Ten arc magnets of alternate polarity, each 17 mm long, 3 mm thick, 32° wide and 18.75 mm in bore diameter, must turn with a motor's 8 mm shaft inside the thin cup of a magnetic coupling. If the magnets' front faces are zero, the shaft ends at 14.5 and has a 2 mm cross hole at -2, the motor housing's boss ends at -4.5, and the cup is 25.8 mm in bore with its floor at 18.2. The carrier passes up to 2 N m at 4,100 rpm in dry air and should close the magnets' field on the inside; the yearly need is 100.

The field has to return between neighbouring poles, so the carrier must be magnetic steel. Half a pole is 2.9 mm wide at the 18.7 mm seat, and the steel under it is 5.35 mm thick, so the flux there is less dense than in the magnets. Free-cutting steel does this and turns quickly; nickel plating keeps rust off.

The magnets are bonded to the plain seat, with 0.025 mm for glue. Ahead of them a collar of 21 mm, 4 mm long, sets their position and holds the cross pin, so the pin needs no gap in the ring of magnets. A 20 mm pin stays just under the collar's surface. At 2 N m it sees 2,000/8 = 250 N in each shear plane. The collar keeps 0.5 mm from the motor's boss, and the bore is reamed to 8 mm.

The model, in build123d:

```python
"""Magnet hub."""

import collections
import math
from build123d import *

Bow = collections.namedtuple("Bow", "d z radius")
EDGE = 0.3
BEARING_BORE = 8
MAGNET_AT = 270
MAGNET_L = 17
HUB_D, HUB_COLLAR_D, HUB_COLLAR_L, PIN_D = 18.7, 21, 4, 2


def broken(points):
    """A turned outline with its chamfers drawn."""
    out = []
    for k, (d, z, *size) in enumerate(points):
        if not size or isinstance(points[k], Bow):
            out.append(points[k])
            continue
        for other in (points[k - 1], points[(k + 1) % len(points)]):
            share = size[0] / math.hypot((other[0] - d) / 2, other[1] - z)
            out.append((d + (other[0] - d) * share, z + (other[1] - z) * share))
    return out


def section(points):
    """The half section of a turned piece."""
    corners, edges = broken(points), []
    for last, end in zip(corners, corners[1:] + corners[:1]):
        a, b = (Vector(d / 2, 0, z) for d, z, *_ in (last, end))
        if isinstance(end, Bow):
            rise = end.radius - math.sqrt(end.radius**2 - (b - a).length**2 / 4)
            edges.append(Edge.make_three_point_arc(a, (a + b) / 2 + Vector(0, 1, 0).cross(b - a).normalized() * rise, b))
        else:
            edges.append(Edge.make_line(a, b))
    return Face(Wire(edges))


def radial(count, r, z, clock=0):
    """Places round the axis; each has its z outward and its x aft."""
    return [Rot(0, 0, clock + k * 360 / count) * Location(Plane((r, 0, z), x_dir=(0, 0, 1), z_dir=(1, 0, 0))) for k in range(count)]


def through(d, depth):
    return Solid.make_cylinder(d / 2, depth + 1, Plane.XY.offset(-depth - 0.5))


def cut(tool, places):
    """Takes a hole out of the piece in hand, at each place."""
    add([place * tool for place in places], mode=Mode.SUBTRACT)


DRY_PIN_AT = MAGNET_AT - HUB_COLLAR_L / 2
HUB_OUT = [(HUB_COLLAR_D, -HUB_COLLAR_L, EDGE), (HUB_COLLAR_D, 0), (HUB_D, 0), (HUB_D, MAGNET_L, EDGE)]
HUB_IN = [(BEARING_BORE, MAGNET_L), (BEARING_BORE, -HUB_COLLAR_L, EDGE)]
HUB_PIN_HOLE = radial(1, HUB_COLLAR_D / 2, DRY_PIN_AT - MAGNET_AT)

with BuildPart() as hub:
    revolve(section(HUB_OUT + HUB_IN), Axis.Z)
    cut(through(PIN_D, HUB_COLLAR_D), HUB_PIN_HOLE)

result = hub.part
```
